This part is the floor of a coolant cabinet's welded base. It closes the base between two side members with inner faces at x = ±400 and two end plates at y = 22.9 and 1262.1 (x from the centreline, y from the cabinet's front). Three 38.1 mm square rails cross beneath it at y = 200, 600 and 1000.

A thin drip tray lies on top. Through the tray stand two exchangers of 190 kg wet each, both spanning y = 192 to 692, and two pipe stands with 70 mm feet near y = 1013 and 1026. A cradle with three pumps of 46 kg each stands there too, on two feet that run from y = 160 to 660, and is held by M10 bolts at x = -318 and 304, y = 250 and 570. Two drain tubes of 31.75 mm pass down at (0, 1170) and (-120, 1105). Their positions scatter by a few millimetres. We build 600 a year.

The heavy loads already stand over the rails: the exchangers and the cradle's feet cross the first two, and the feet of the pipe stands overlap the third. The floor therefore has little bending to carry, and a flat sheet without folds will do. I use 3.04 mm mild steel, 800 x 1239.3 mm, welded to the rails and end plates so that it also keeps the base square.

Four 11 mm holes pass the M10 bolts, with square weld nuts under them, because nobody can reach below once the cabinet stands. The two drain holes are 41.75 mm, which leaves 5 mm all round each tube for the scatter of the weldments. Everything is in one plane, so the piece is laser-cut in one go, then powder coated with the base.

CAD program (OpenSCAD, mm):

```openscad
// Deck.

$fn = 96;

SIDES = [-1, 1];  // left, right
SKIN = 1.52;
PLATE = 3.04;
THICK = 6.35;
CLEAR_10 = 11;  // clearance hole
DEPTH = 1270;
PLINTH_Y = 15;
X_IN = 400;
BASE_Y0 = PLINTH_Y + SKIN + THICK;
BASE_Y1 = DEPTH - SKIN - THICK;
HX_X = [-147, 133];
RELIEF_X = -120;
CRADLE_X = (HX_X[0] + HX_X[1]) / 2;
CRADLE_W = 566;
CRADLE_BOLT_X = CRADLE_W / 2 + 28;
CRADLE_BOLT_Y = [250, 570];
CRADLE_BOLTS = [for (s = SIDES, y = CRADLE_BOLT_Y) [CRADLE_X + s * CRADLE_BOLT_X, y]];
OUTLET_D = 31.75;
TRAY_DRAIN = [0, 1170];
RELIEF_DRAIN = [RELIEF_X, 1105];

module deck() {
    translate([0, 0, -PLATE])
        linear_extrude(height = PLATE)
            difference() {
                translate([-X_IN, BASE_Y0])
                    square([2 * X_IN, BASE_Y1 - BASE_Y0]);
                for (p = CRADLE_BOLTS)
                    translate(p) circle(d = CLEAR_10);
                for (p = [TRAY_DRAIN, RELIEF_DRAIN])
                    translate(p) circle(d = OUTLET_D + 10);
            }
}

deck();
```
